The rover's left arm rocks while it drives, and ends in an open claw that only waves but must rise and fall by 30 mm or more. All distances outward count from the rover's middle plane: the arm turns on a fixed 5 mm shoulder pin from 59.7 to 62.6 mm, which stands on a 7 mm foot reaching in to the body's side at 44. A link works it 25.5 mm from the shoulder through a 5 mm pin from 63.2 to 65.9 mm; the link is 9.5 mm wide, lies from 61 to 62.4, and leaves the elbow downward toward the wheel, at 60 to 108 degrees to the upper arm. The upper arm swings from 23 degrees below the horizontal to 18.5 above, a child may hold the claw against 5 N, and nothing may stand further out than 80 mm.

Upper arm and forearm are one rigid moulding, because the elbow only has to be an eye for the link. I bend it upward by 46 degrees and put the claw 36.4 mm from the elbow, 57 from the shoulder. The claw's middle then rises 37 mm and never drops below the shoulder.

A bearing only 2.5 mm long would let so long an arm wobble. The shoulder is therefore a deep cup over the pin's foot, and six ribs inside it, bored 7.5 mm, steady the arm on that foot.

The elbow is a 13.2 mm disc outside the link. A hood hides the link's end and is cut away where the link swings. A web behind the disc ties it to the upper arm, which lies further in.

The ringed limbs are cored from the inner side, so the outside looks whole. Over the core this leaves 2.9 mm of ABS between the rings and up to 4.4 in them, so the thickest ring may show a slight sink mark. The claw is 6 mm thick, grooved on both faces down to 1.4.

The model, in CadQuery:

```python
"""Left arm, made as the right one and mirrored.

The shoulder's axis is z, which points outward; z = 0 lies 63 mm from the rover's middle plane.
The elbow lies on +x, and with the upper arm level, up is -y (+y in the right arm).
"""

from math import cos, radians, sin
import cadquery as cq

WALL = 1.3
DRAFT = 0.6
PLAY = 0.2  # end play at each side of a pivot
LEAD_IN = 0.3
PIN_HOLE_D = 5.3
LINK_W = 9.5
UPPER_ARM, FOREARM, ARM_BEND = 25.5, 36.4, 46
BOSS_D, BOSS_IN, BOSS_OUT, BOSS_HUB = 13, -13, -0.6, -3.1
BOSS_RIBS, BOSS_RIB_END, BOSS_RIB_BORE = 6, -10, 7.5  # ribs in the cup steady the arm on the pin's foot
ELBOW_D, HOOD_END, ELBOW_IN, ELBOW_OUT = 13.2, -7.4, 0.4, 2.7
HOOD, LINK_SWING = (189, 353), (237, 264, 292)  # the hood's ends, and the link's places, in degrees about the elbow
UPPER_AXIS, LIMB_D, LIMB_SLOT = -4.7, 6.4, 2.8
ELBOW_WEB_Y, ELBOW_WEB_TOP, ELBOW_WEB_LEAN, ELBOW_WEB_CORE = (-2.5, 2.8), 2.1, (6.8, 3.4), -2.8  # a cored web slopes from the elbow's rim to the upper arm, behind the disc
RING_L, RING_PITCH = 2.8, 5.4
UPPER_RING_D, UPPER_RINGS = 9.4, (8.3, 13.4)  # from the shoulder
FORE_RING_D, FORE_RING_START, FORE_RINGS = 8.3, 8.2, 3
WRIST_D, WRIST_AT, WRIST_T = 10.6, 24.3, 1.4
CLAW_BORE, CLAW_T, CLAW_RIM, CLAW_WEB = 9.5, 6, 1.05, 1.4
CLAW_CORNERS = [(7.9, 1.5), (5, 7.1), (-3.6, 8.7), (-9.4, 3.6), (-11.2, 3.6)]  # about its bore


def polar(r, angle):
    return r * cos(radians(angle)), r * sin(radians(angle))


def block(x0, x1, y0, y1, start, end, draft=DRAFT, on="XY"):
    """A drafted block along the normal of `on`, from `start`, where it is largest, to `end`."""
    base = cq.Workplane(on).workplane(offset=start).center((x0 + x1) / 2, (y0 + y1) / 2)
    return base.rect(x1 - x0, y1 - y0).extrude(end - start, taper=draft)


def turned(points, on="XZ"):
    """Revolves a profile of (radius, height) about the y axis of `on`; a third number at a corner rounds it."""
    profile = cq.Sketch().polygon([p[:2] for p in points + points[:1]])
    for x, y, *r in points:
        if r:
            profile = profile.vertices(cq.selectors.NearestToPointSelector((x, y, 0))).fillet(r[0]).reset()
    return cq.Workplane(on).placeSketch(profile).revolve(360, (0, 0, 0), (0, 1, 0))


def bore(d, mouth, floor, on="XZ"):
    """A hole with a lead-in at its mouth."""
    return turned([(0, mouth), (d / 2 + LEAD_IN, mouth), (d / 2, mouth + LEAD_IN), (d / 2, floor), (0, floor)], on)


def ringed(d, ring_d, start, end, rings, length):
    """The profile of a rod with rounded rings on it."""
    steps = [p for a in rings for p in ((d / 2, a), (ring_d / 2, a + 0.1, 0.4), (ring_d / 2, a + length - 0.1, 0.4), (d / 2, a + length))]
    return [(0, start), (d / 2, start), *steps, (d / 2, end), (0, end)]


def claw_outline(inset=0):
    """The open claw about its bore, with its mouth on +x; with an inset, the groove in its faces."""
    outline = cq.Workplane("XY").polyline(CLAW_CORNERS + [(x, -y) for x, y in CLAW_CORNERS[::-1]]).close()
    if inset:
        outline = outline.offset2D(-inset, "intersection")
    mouth = CLAW_CORNERS[0][1] + inset
    return (
        outline.extrude(CLAW_T / 2, both=True)
        .cut(cq.Workplane("XY").circle(CLAW_BORE / 2 + inset).extrude(CLAW_T, both=True))
        .cut(block(0, 10, -mouth, mouth, -CLAW_T, CLAW_T, 0))
    )


def make_right_arm():
    fore = cq.Plane(origin=(UPPER_ARM, 0, 0), xDir=(*polar(1, ARM_BEND), 0), normal=(0, 0, 1))
    along_fore = cq.Plane(origin=(UPPER_ARM, 0, 0), xDir=(0, 0, 1), normal=(*polar(1, ARM_BEND + 90), 0))
    along_upper = cq.Plane(origin=(0, 0, UPPER_AXIS), xDir=(0, 0, 1), normal=(0, 1, 0))
    at_elbow = cq.Plane.named("XZ", (UPPER_ARM, 0, 0))
    boss, elbow, slot_top = BOSS_D / 2, ELBOW_D / 2, 0.3

    # ringed upper arm and forearm, cored on the inner side, where the forearm is also flattened
    arm = turned(ringed(LIMB_D, UPPER_RING_D, boss - 1.1, UPPER_ARM - elbow + 1.1, UPPER_RINGS, RING_L + 0.4), along_upper)
    fore_rings = [FORE_RING_START + k * RING_PITCH for k in range(FORE_RINGS)]
    arm = arm.union(turned(ringed(LIMB_D, FORE_RING_D, elbow - 1.1, WRIST_AT + 0.5, fore_rings, RING_L), along_fore))
    web = (
        cq.Workplane("XY", origin=(UPPER_ARM, 0, ELBOW_WEB_TOP))
        .circle(elbow - 0.1)
        .workplane(offset=UPPER_AXIS - ELBOW_WEB_TOP)
        .center(-ELBOW_WEB_LEAN[0], -ELBOW_WEB_LEAN[1])
        .circle(elbow - 0.1)
        .loft()
    )
    arm = arm.union(web.intersect(block(UPPER_RINGS[-1] + RING_L, UPPER_ARM, *ELBOW_WEB_Y, UPPER_AXIS, ELBOW_OUT)))
    arm = arm.cut(block(0, WRIST_AT, -6, 6, -6, 0.2 - CLAW_T / 2, 0, fore))
    arm = arm.cut(block(FORE_RING_START + 0.6, WRIST_AT - 0.1, -LIMB_SLOT / 2, LIMB_SLOT / 2, -CLAW_T / 2, slot_top, 1, fore))
    for start, floor in ((boss + 0.3, UPPER_AXIS + slot_top), (UPPER_RINGS[-1] + 1, ELBOW_WEB_CORE)):
        arm = arm.cut(block(start, UPPER_ARM - elbow - 2, -LIMB_SLOT / 2, LIMB_SLOT / 2, UPPER_AXIS - UPPER_RING_D / 2, floor, 1))
    wrist = [(0, WRIST_AT), (WRIST_D / 2, WRIST_AT + 0.1, 0.4), (WRIST_D / 2, WRIST_AT + WRIST_T - 0.1, 0.4), (0, WRIST_AT + WRIST_T)]
    arm = arm.union(turned(wrist, along_fore))

    # claw, grooved on both faces
    grooves = claw_outline(CLAW_RIM).cut(cq.Workplane("XY").box(40, 40, CLAW_WEB))
    claw = (
        claw_outline()
        .edges("|Z")
        .edges(cq.selectors.BoxSelector((-5, -10, -CLAW_T), (10, 10, CLAW_T)))
        .fillet(0.7)
        .cut(grooves)
    )
    arm = arm.union(claw.rotate((0, 0, 0), (0, 0, 1), ARM_BEND).translate(fore.toWorldCoords((FOREARM, 0, 0))))

    # what the link sweeps at the elbow, with room
    swing = [cq.Location((0, 0, 0), (0, 0, 1), angle) * cq.Location((6, 0, 0)) for angle in LINK_SWING]
    sector = [(0, 0), polar(12, HOOD[0]), (0, -20), polar(12, HOOD[1]), (0, 0)]
    link_sweep = (
        cq.Sketch()
        .polygon(sector)
        .circle(elbow + 0.2, mode="i")
        .push(swing)
        .rect(12, LINK_W + 2 * PLAY)
        .reset()
        .clean()
    )

    # elbow: a disc with a hood over the link's end
    arm = arm.cut(cq.Workplane("XY", origin=(UPPER_ARM, 0, HOOD_END - 3)).placeSketch(link_sweep).extrude(ELBOW_IN - HOOD_END + 3))
    arm = arm.cut(cq.Workplane("XY", origin=(UPPER_ARM, 0, HOOD_END - 1)).circle(LINK_W / 2 + 0.4).extrude(ELBOW_IN - HOOD_END + 1))
    arm = arm.union(turned([(0, ELBOW_IN), (elbow, ELBOW_IN), (elbow - 0.05, ELBOW_OUT, 0.9), (0, ELBOW_OUT)], at_elbow))
    hood = (
        cq.Sketch()
        .circle(elbow)
        .circle((LINK_W + 0.55) / 2, mode="s")
        .polygon(sector, mode="s")
        .push(swing)
        .rect(12, LINK_W + 2 * PLAY, mode="s")
        .reset()
        .clean()
    )
    arm = arm.union(cq.Workplane("XY", origin=(UPPER_ARM, 0, ELBOW_IN)).placeSketch(hood).extrude(HOOD_END - ELBOW_IN, taper=DRAFT))
    arm = arm.cut(bore(PIN_HOLE_D, ELBOW_IN, ELBOW_OUT, at_elbow))

    # shoulder: a cup with a bearing hub in it
    arm = arm.union(turned([(0, BOSS_IN), (boss - 0.1, BOSS_IN), (boss, UPPER_AXIS), (boss - 0.05, BOSS_OUT, 0.7), (0, BOSS_OUT)]))
    hub = PIN_HOLE_D / 2 + 1.1
    arm = arm.cut(turned([(0, BOSS_IN), (boss - 1.1, BOSS_IN), (boss - 1.3, BOSS_OUT - WALL), (hub + 0.05, BOSS_OUT - WALL), (hub, BOSS_HUB), (0, BOSS_HUB)]))
    rib = block(0.8 - boss, boss - 0.8, -0.55, 0.55, BOSS_OUT - WALL, BOSS_RIB_END)
    for k in range(BOSS_RIBS // 2):
        arm = arm.union(rib.rotate((0, 0, 0), (0, 0, 1), 30 + k * 360 / BOSS_RIBS))
    arm = arm.cut(cq.Workplane("XY", origin=(0, 0, BOSS_RIB_END)).circle(BOSS_RIB_BORE / 2).extrude(BOSS_HUB - BOSS_RIB_END, taper=DRAFT))
    return arm.cut(bore(PIN_HOLE_D, BOSS_HUB, BOSS_OUT))


result = make_right_arm().mirror("XZ")
```
